- Lid over the encoder at the back of a servo motor. Fitters take it off to change the encoder, then close it again to IP65.
- Datum: joint face; minus is rearward.
- Housing in front: bore 122.4, 7 deep, for an O-ring 120 x 1.5. Its outline is nominally 130 square, with 23 mm corner reliefs of 12 root radius.
- Screw holes for M3 in the housing, 7 deep, on a 134 circle at 58° from horizontal and every 90°, anticlockwise as seen from the motor's shaft end.
- The encoder's screw head ends at -1, and loose leads need some room round it.
- The machine's guard is at -43.
- Dust and hose water; no working load.
- 5,000 a year.

With no load to carry, the cover is shaped by its seal and by the fitter's hands. It is an A380 die casting, turned only at the joint.

It is 11 deep with a 3 mm floor, so the inside ends at -8, which is 7 clear of the encoder's screw. The spigot is 122.36 across and 6 long. Its groove squeezes the O-ring by a fifth in the bore, so sealing doesn't depend on screw tension.

The same O-ring makes the lid stick. Two notches in the joint face, top and bottom, 1.5 high, take a screwdriver. They stop 1.5 outside the bore and never reach the seal.

M3 x 12 screws sit in pockets 5 deep and reach 6 into the housing. Cores hollow out the screwless lobes to keep the walls even.

The part in build123d (millimetres):

```python
"""Rear cover."""

from math import cos, radians, sin
from build123d import *

FRAME = 130
NOTCH, NOTCH_R, EDGE_R = 23, 12, 1.2  # corner reliefs, as on the housing
COVER_L = 11
TIE_PCD, TIE_ANGLE = 134, 32  # the screwless lobe at each corner
LOBE_ANGLE = 90 - TIE_ANGLE  # the other lobe, with the M3 screw
REGISTER_D = 122.4
SPIGOT_D, SPIGOT_L, SPIGOT_BORE = REGISTER_D - 0.04, 6, 117
ORING_D = 120
ORING_GROOVE = 2
ORING_AT = 3
PRY_W, PRY_H, PRY_DEPTH = 8, 1.5, 2.3  # two notches in the cover's joint face take a screwdriver
LEAD = 0.5  # lead-in chamfers
STOCK = 0.5
DRAFT_IN = 3
LOBE_CORE_D, SIDE_CORE, SIDE_CORE_R, SIDE_CORE_ANGLE = 8.5, (11, 4.4), 64.6, 21  # cores that thin the lobes
COVER_SINK_D = 7
COVER_SINK = 5
COVER_WALL = 3
CLEARANCE = {3: 3.4, 4: 4.5, 5: 5.5}


def polar(r, angle):
    return r * cos(radians(angle)), r * sin(radians(angle))


TIES = [polar(TIE_PCD / 2, TIE_ANGLE + 90 * k) for k in range(4)]
LOBES = [polar(TIE_PCD / 2, LOBE_ANGLE + 90 * k) for k in range(4)]


def half_section(*points):
    """The section (radius, z) of a round feature."""
    with BuildSketch(Plane.XZ) as s:
        Polygon(*points, align=None)
    return s.sketch


def disc(d, spots):
    with BuildSketch() as s:
        with Locations(*spots):
            Circle(d / 2)
    return s.sketch


def drafted(sketch, z0, z1, angle, radius=0):
    """Bosses or cores that narrow from the sketch at z0 to z1, where their edge is rounded."""
    root, bodies = Plane((0, 0, z0), z_dir=(0, 0, z1 - z0)), []
    for face in sketch.faces():
        with BuildPart() as p:
            extrude(Pos(0, 0, z0) * face, abs(z1 - z0), dir=root.z_dir)
            draft(p.faces().filter_by(Plane.XY, reverse=True), root, angle)
            if radius:
                fillet(p.edges().group_by(Axis(root.origin, root.z_dir))[-1], radius)
        bodies.append(p.part)
    return bodies


def frame_outline():
    with BuildSketch() as s:
        Rectangle(FRAME, FRAME)
        with GridLocations(FRAME, FRAME, 2, 2):
            RectangleRounded(2 * NOTCH, 2 * NOTCH, NOTCH_R, mode=Mode.SUBTRACT)
        fillet([v for v in s.vertices() if max(abs(v.X), abs(v.Y)) > FRAME / 2 - 0.1], EDGE_R)
    return s.sketch


def side_cores():
    """Slots that thin the wall on the way into each lobe."""
    with BuildSketch() as s:
        for side in (1, -1):
            with PolarLocations(SIDE_CORE_R, 4, side * SIDE_CORE_ANGLE):
                SlotOverall(*SIDE_CORE, rotation=90 - 7 * side)
    return s.sketch


def cast_spigot(z, way):
    r = SPIGOT_D / 2 + STOCK
    return half_section((SPIGOT_BORE / 2, z), (r + 0.2, z), (r - 0.1, z + way * SPIGOT_L), (SPIGOT_BORE / 2 + 0.3, z + way * SPIGOT_L))


def joint_cut(z, way):
    """What the lathe takes from a joint face at z, and from the spigot that points along way."""
    r, near, far = SPIGOT_D / 2, ORING_AT - ORING_GROOVE / 2, ORING_AT + ORING_GROOVE / 2
    points = [(FRAME, 0), (r, 0), (r, near), (ORING_D / 2, near), (ORING_D / 2, far), (r, far),
              (r, SPIGOT_L - LEAD), (r - LEAD, SPIGOT_L), (FRAME, SPIGOT_L)]
    return half_section(*[(a, z + way * b) for a, b in points])


def pry_notches():
    with BuildSketch() as s:
        with PolarLocations(FRAME / 2, 2, 90):
            RectangleRounded(2 * PRY_DEPTH, PRY_W + 0.4, 1)
    return drafted(s.sketch, STOCK, -PRY_H, 5)


def rear_cover_casting():
    with BuildPart() as p:
        add(drafted(frame_outline(), STOCK, -COVER_L, 1.5, 0.8))
        revolve(cast_spigot(0, 1), Axis.Z)
        add(drafted(disc(SPIGOT_BORE - 0.4, [(0, 0)]), STOCK, COVER_WALL - COVER_L, DRAFT_IN, 2), mode=Mode.SUBTRACT)
        add(drafted(disc(LOBE_CORE_D, TIES), STOCK, COVER_WALL - COVER_L, 3.5, 1.5), mode=Mode.SUBTRACT)
        add(drafted(side_cores(), STOCK, COVER_WALL - COVER_L, 3.5, 1), mode=Mode.SUBTRACT)
        add(drafted(disc(COVER_SINK_D, LOBES), -COVER_L, COVER_SINK - COVER_L, 4.5), mode=Mode.SUBTRACT)
        add(drafted(disc(CLEARANCE[3] + 0.9, LOBES), STOCK, COVER_SINK - COVER_L, 3.8), mode=Mode.SUBTRACT)
        add(pry_notches(), mode=Mode.SUBTRACT)
    return p.part


with BuildPart() as p:
    add(rear_cover_casting())
    revolve(joint_cut(0, 1), Axis.Z, mode=Mode.SUBTRACT)

result = p.part
```
